- Carries a lesser share of the heat from the back of a small circuit board to a metal lid; the main path is on the other face.
- Gap between board and lid when closed: 1.25 mm.
- Datum: x along the board towards its plug end, with its other end at x 3; y from its centre line. The heat comes through the board from lasers at x 28.7 and from two chips at x 31.2 to 33.2, y within ±3.6.
- A tall transistor occupies x 25.2 to 27.6 and must stay clear.
- The lid is lowered straight down by four small screws, so the closing force must stay low. The pad travels on the lid during assembly.
- 0 to 70 C at the housing; 200,000 a year.

Board and lid vary in height, so the gap needs something soft. I use ceramic-filled silicone sheet, 6 W/mK, 1.5 mm thick. Closing the lid squeezes it by 0.25 mm, a sixth, enough to wet both faces without loading the board much. Its own tack holds it on the lid.

The outline is 5 x 9 mm, centred at x 30.9. It reaches from x 28.4 to 33.4, so it lies behind both the lasers and the chips, and as cut it is 0.8 clear of the transistor. Silicone keeps its volume, so the squeeze spreads each edge by about 0.3 and leaves about 0.5, still clear. Squeezed, and counting only the area as cut, it has 1.25/(6 x 44.5) x 1000 = 4.7 K/W, small beside the laminate in front of it, so a thinner or dearer pad would gain little. Corners of 0.8 radius suit a steel-rule die and don't lift when the liner is peeled.

The model, in FreeCAD:

```python
"""Thermal pad, as cut; the origin is at its centre, which sits at x 30.9, y 0 on the board, and z = 0 is the face on the board."""

import FreeCAD as App
import Part
from FreeCAD import Vector

PAD_L = 5
PAD_W = 9
PAD_R = 0.8
PAD_T = 1.5
length = PAD_L
width = PAD_W
thickness = PAD_T

pad = Part.makeBox(length, width, thickness, Vector(-length / 2, -width / 2, 0))
upright_edges = [
    e for e in pad.Edges
    if abs(e.Vertexes[0].Z - e.Vertexes[-1].Z) > thickness / 2
]
result = pad.makeFillet(PAD_R, upright_edges)

Part.show(result)
```
